One gear piece has to take the motion of a toy's fan shaft and pass it, slowed, to a sun gear that lies deeper in the machine on the fan's own axis.

That axis is 20 mm from this part's axis. Gears are module 1, 20°. Levels, in mm, rise toward the wind side:
- Fan pinion: 12 teeth, profile shift +0.35, levels 5.4 to 8.4. From 8.7 up, a bearing 8.1 across surrounds its shaft.
- Sun: 30 teeth, shift −0.35, levels −11.0 to −4.2.
- Rear support: fixed 3.2 pin, with its shoulder at −7.8 and its tip at −3.0.
- Front support: 3.25 hole from 11.2 to 16.9, in an arm whose back is at 11.2.

In the weakest wind that must drive it, the fan gives 0.38 mN·m, so friction matters more than strength. Silicone oil is applied once. The front is in plain view and should look finished. We make 60,000 a year.

The 20 mm spacing settles both tooth counts: 40 − 12 = 28 toward the fan and 40 − 30 = 10 toward the sun. The 28 teeth take a shift of −0.35 and the 10 take +0.35, to match their mates. The positive shift also thickens the small pinion's roots.

Tooth force at the small pinion in that weakest wind is only 0.38 mN·m × 28/12 / 5 mm = 0.18 N. It grows with the square of the wind speed, so three times the wind gives 1.6 N. Over the 3.3 mm that meet the sun, with a form factor of 0.2, the tooth roots then bear 1.6 / (3.3 × 1 × 0.2) = 2.4 MPa. ABS yields at about 40 MPa, so it is ample, and moulding makes both gears in one piece.

The pinion runs from the disc back to −7.5 and meets the sun over 3.3 mm. Its bore, 3.45 mm, turns on the rear pin. In front a 3 mm pin runs in the arm. With the two bearings this far apart the gear cannot tilt much, and the small journals keep the friction arm short. End play is 0.3 mm at each end.

A plain disc of 30 mm covers the teeth from the front. It is also where the mould parts, so that both tooth rows draw out on one side.

The part in FreeCAD (millimetres):

```python
"""Reduction gear."""

import math
import FreeCAD as App
import Part
from FreeCAD import Vector

DRAFT = 1.0
FINE_DRAFT = 0.6
RUN = 0.25
LEAD = 0.3
SMALL_PEG = 3.0
MODULE, PRESSURE, BACKLASH, SHIFT = 1.0, 20.0, 0.25, 0.35
REDUCTION_TEETH = 28
LONG_PINION = 10
END_PLAY = 0.3
SUN_FRONT = -4.2
POST_TOP = 11.2
ARM_TOP = 18.2
WHEEL_BACK, DISC_BACK, DISC_FRONT, DISC_R = 5.9, 9.2, 10.6, 15.0
REDUCTION_PIN, REDUCTION_BACK = 3.2, -7.5


def lean(height, degrees=DRAFT):
    return abs(height) * math.tan(math.radians(degrees))


def polar(radius, degrees, level):
    return Vector(radius * math.cos(math.radians(degrees)), radius * math.sin(math.radians(degrees)), level)


def boss(d, z0, z1, draft=DRAFT):
    return Part.makeCone(d / 2, d / 2 - lean(z1 - z0, draft), z1 - z0, Vector(0, 0, z0))


def shank(d, z0, z1):
    """Pins and their holes share this taper."""
    return boss(d, z0, z1, FINE_DRAFT)


def peg(d, z0, z1):
    """A pin with a lead-in at its tip z1."""
    shoulder = z1 - LEAD
    r = d / 2 - lean(shoulder - z0, FINE_DRAFT)
    return shank(d, z0, shoulder).fuse(Part.makeCone(r, r - LEAD, LEAD, Vector(0, 0, shoulder)))


def socket(d, z0, z1):
    """A hole with a lead-in at its mouth z0."""
    throat = z0 + LEAD
    return Part.makeCone(d / 2 + LEAD, d / 2, LEAD, Vector(0, 0, z0)).fuse(shank(d, throat, z1))


def spline(points):
    curve = Part.BSplineCurve()
    curve.interpolate(points)
    return curve.toShape()


def tooth_outline(count, shift, tip, root, thin, level):
    """Involute teeth, the first along x; thin comes off every face."""
    pitch, pressure = MODULE * count / 2, math.radians(PRESSURE)
    base = pitch * math.cos(pressure)
    low, high = pitch + MODULE * (shift - root) - thin, pitch + MODULE * (shift + tip) - thin
    width = MODULE * (math.pi / 2 + 2 * shift * math.tan(pressure))

    def half(radius):
        roll = math.acos(min(base / radius, 1))
        return math.degrees(width / 2 / pitch + math.tan(pressure) - pressure - math.tan(roll) + roll - thin / base)

    flank = [(r, half(r)) for r in (low + (high - low) * k / 5 for k in range(6))]
    edges = []
    for middle in (360 * k / count for k in range(count)):
        up = [polar(r, middle - a, level) for r, a in flank]
        down = [polar(r, middle + a, level) for r, a in reversed(flank)]
        following = polar(low, middle + 360 / count - flank[0][1], level)
        edges += [spline(up), Part.Arc(up[-1], polar(high, middle, level), down[0]).toShape(), spline(down),
                  Part.Arc(down[-1], polar(low, middle + 180 / count, level), following).toShape()]
    return Part.Wire(edges)


def teeth(count, z0, z1, shift=0.0, tip=1.0, root=1.2, thin=BACKLASH / 4):
    """A toothed body with draft, stoutest at z0."""
    ends = ((thin, z0), (thin + lean(z1 - z0, FINE_DRAFT), z1))
    return Part.makeLoft([tooth_outline(count, shift, tip, root, *end) for end in ends], True, True)


disc = Part.makeCylinder(DISC_R, DISC_FRONT - DISC_BACK, Vector(0, 0, DISC_BACK))
disc = disc.makeFillet(0.9, [e for e in disc.Edges if abs(e.CenterOfMass.z - DISC_FRONT) < 1e-4])

gear = disc.fuse(teeth(REDUCTION_TEETH, DISC_BACK, WHEEL_BACK, -SHIFT, tip=1.2))
gear = gear.cut(boss(2 * DISC_R - 7.6, WHEEL_BACK, DISC_BACK))
gear = gear.fuse(teeth(LONG_PINION, DISC_BACK, REDUCTION_BACK, SHIFT, tip=1.0, root=1.3,
                       thin=BACKLASH / 4 - lean(DISC_BACK - SUN_FRONT, FINE_DRAFT)))
gear = gear.fuse(boss(SMALL_PEG + 3, DISC_FRONT, POST_TOP - END_PLAY))
gear = gear.fuse(peg(SMALL_PEG, DISC_FRONT, ARM_TOP - 2))
gear = gear.cut(socket(REDUCTION_PIN + RUN, REDUCTION_BACK, DISC_BACK))

result = gear.removeSplitter()
Part.show(result)
```
